Two of a quadcopter's four rotors turn clockwise, seen from above. We need the nut that holds their propellers, 5,000 a year.

Take the top of the propeller's hub as datum. The hub is 18 mm across there. An M6 x 1 stud with a left-hand thread stands 8 mm above it, with a 0.7 mm chamfer at its tip. The nut must clamp the hub and never run out of thread on the stud. It turns at up to 7,000 rpm, holds 20 N of lift, and must not work loose under the propeller's drag. The angler tightens it by hand on the beach, with wet fingers near it and salt on it. The anticlockwise rotors carry silver-coloured nuts with the opposite thread, so this one must be told apart at a glance.

The propeller's drag turns the nut anticlockwise on its stud, and on a left-hand thread that tightens it. No lock is needed.

It is a round piece with one thread, so I turn it from 6061-T6 bar, which adds little weight to the rotor. Black anodising resists salt and marks the hand of the thread.

The base is 18.5 mm across and covers the whole 18 mm hub. The full thread is 9.5 mm deep in a 12 mm hole. The stud fills only 8 mm, so the nut seats on the hub before the stud can bottom. About 7.3 mm of thread engages: 20 N over π x 5 x 7.3 = 115 mm² is 0.2 MPa.

Above a 3 mm straight skirt for the fingers, the nut closes in a smooth dome, 17 mm high in all. It has no knurl, so the grip of wet fingers is to be tested. It has no corners to catch fingers or line. The hole stays blind, so salt water cannot run down the thread from above.

The part in OpenSCAD (millimetres):

```openscad
// Left-hand propeller nut. It stands on the hub's top at z = 0; its M6 x 1 left-hand thread is drawn as a plain hole.

$fn = 96;
eps = 0.01;

STUD_D = 6;
NUT_D = 18.5;
NUT_H = 17;
NUT_SKIRT = 3;
NUT_TIP_R = 5.5;
NUT_THREAD = 9.5;
NUT_HOLE = 12;

// The ogive: its flank's radius, and the angle at which flank and tip meet.
r = NUT_D / 2;
rise = NUT_H - NUT_TIP_R - NUT_SKIRT;
flank = (r * r + rise * rise - NUT_TIP_R * NUT_TIP_R) / (2 * (r - NUT_TIP_R));
meet = atan2(rise, flank - r);

function arc(centre, radius, from, to, first = 0, steps = 24) = [
    for (i = [first:steps])
        let (a = from + (to - from) * i / steps)
        centre + radius * [cos(a), sin(a)]
];

module nut_profile() {
    polygon(concat(
        [[0, 0], [r - 0.3, 0], [r, 0.3]],
        arc([r - flank, NUT_SKIRT], flank, 0, meet),
        arc([0, NUT_H - NUT_TIP_R], NUT_TIP_R, meet, 90, first = 1)
    ));
}

module nut() {
    difference() {
        rotate_extrude() nut_profile();
        translate([0, 0, -eps]) cylinder(d = STUD_D, h = NUT_THREAD + eps);
        translate([0, 0, -eps]) cylinder(d = STUD_D - 1, h = NUT_HOLE + eps);
    }
}

nut();
```
